A spring drive for 11 kV switches is built up on a rear plate, which is this part. One design serves ring and fuse switches.

- Datum: the switch's axis, seen from the front; x right, z up, in mm.
- The switch housing's round nose, 56 across, reaches 5 into the plate and centres it.
- A pinion's journal, 22.9, turns in it at (90, 0), under 2.8 kN at most.
- A 12 gauge stem passes at (0, 102).
- Seven pillars have spigots 9.95 across and 5 long: at (-148, -130), (148, -130), (0, 180), (-110, 51.6), (110, 51.6), (0, -110) and (-104.8, -24.7).
- Spring seats stand on its front at x = 70 and -70, up to z = 233. Upward loads: 1.5 kN, 46 in front of the plate, and 1.1 kN, 78 in front.
- Behind lies a sheet-steel wall, 742 wide. The plate is welded to it, and has no other fixing.
- 900 a year.

This plate fixes where everything in the drive stands, so I make it flat, from one piece of 6 mm S235, with all its holes cut in one laser setting. A 56.2 mm hole fits over the housing's nose with 0.1 mm all round, which puts the drive on the switch's axis.

The outline, 320 x 390 mm, reaches from z = -150 to 240 and so backs the lowest pillars and the tops of the spring seats. Pillars and seats are welded on. The 10 mm pillar holes are 6 mm deep for 5 mm spigots, which leaves a hollow for the plug weld. Ring switches leave two pillar holes empty; that is cheaper than a second plate.

The springs bend it with 1,500 x 46 + 1,100 x 78 = 155 N m. If all of that reached the section through the two large bores, 241 x 6 mm, it would give 107 MPa.

Only the pinion's bearing is reamed, to 23 mm. It sees 2,800 / (23 x 6) = 20 MPa, acceptable for a shaft turned by hand.

The model, in FreeCAD:

```python
"""Drive back plate."""

from math import atan2, cos, degrees, hypot, radians, sin, sqrt

import FreeCAD as App
import Part
from FreeCAD import Vector


def dial(radius, angle):
    """A point at an angle from the second axis toward the first, as on a clock."""
    return radius * sin(radians(angle)), radius * cos(radians(angle))


SHELL_BOSS = 56
THROW = 60
MODULE = 3
WHEEL_TEETH = 36
PINION_TEETH = 24
PINION_X = MODULE * (WHEEL_TEETH + PINION_TEETH) / 2
PLATE_T = 6
PILLARS = [(-148, -130), (148, -130), (0, 180)]
SHAFT_PLAY = 20
NOTCH_PITCH = THROW + SHAFT_PLAY / 2
PINION_JOURNAL = 22.9
CREST_R, NOTCH_R, FLANK_R, ROLLER_D = 62, 38, 55, 22
FLANK = Vector(*dial(CREST_R, NOTCH_PITCH / 2), 0) - Vector(0, NOTCH_R, 0)  # the chord from a notch to its crest
FLANK_CENTRE = Vector(0, NOTCH_R, 0) + FLANK * 0.5 + Vector(FLANK.y, -FLANK.x, 0).normalize() * sqrt(FLANK_R ** 2 - FLANK.Length ** 2 / 4)
ROLLER_Z = FLANK_CENTRE.y + sqrt((FLANK_R + ROLLER_D / 2) ** 2 - FLANK_CENTRE.x ** 2)
LEVER_PIVOT_X = -110
GUIDE_Z = -110
PAWL_TURN = 20
PAWL_L = 90
PAWL_BITE = 6
PAWL_PIVOT = dial(hypot(PAWL_L, CREST_R - PAWL_BITE / 2), 180 + PAWL_TURN + degrees(atan2(PAWL_L, CREST_R - PAWL_BITE / 2)))
MANOMETER_Z = 102
MANOMETER_STEM = 12


def holes(diameter, places=((0, 0),)):
    """Cylinders through the plate along Y, at places given in x, z."""
    return [Part.makeCylinder(diameter / 2, PLATE_T, Vector(x, 0, z), Vector(0, 1, 0)) for x, z in places]


def drive_plate(shaft):
    plate = Part.makeBox(320, PLATE_T, 390, Vector(-160, 0, -150))
    plate = plate.makeFillet(10, [e for e in plate.Edges if e.BoundBox.YLength > PLATE_T / 2])
    return plate.cut(
        holes(shaft)
        + holes(PINION_JOURNAL + 0.1, [(PINION_X, 0)])
        + holes(MANOMETER_STEM + 2, [(0, MANOMETER_Z)])
    )


part = drive_plate(SHELL_BOSS + 0.2)
part = part.cut(holes(10, [*PILLARS, PAWL_PIVOT, (LEVER_PIVOT_X, ROLLER_Z), (-LEVER_PIVOT_X, ROLLER_Z), (0, GUIDE_Z)]))

result = part
Part.show(result)
```
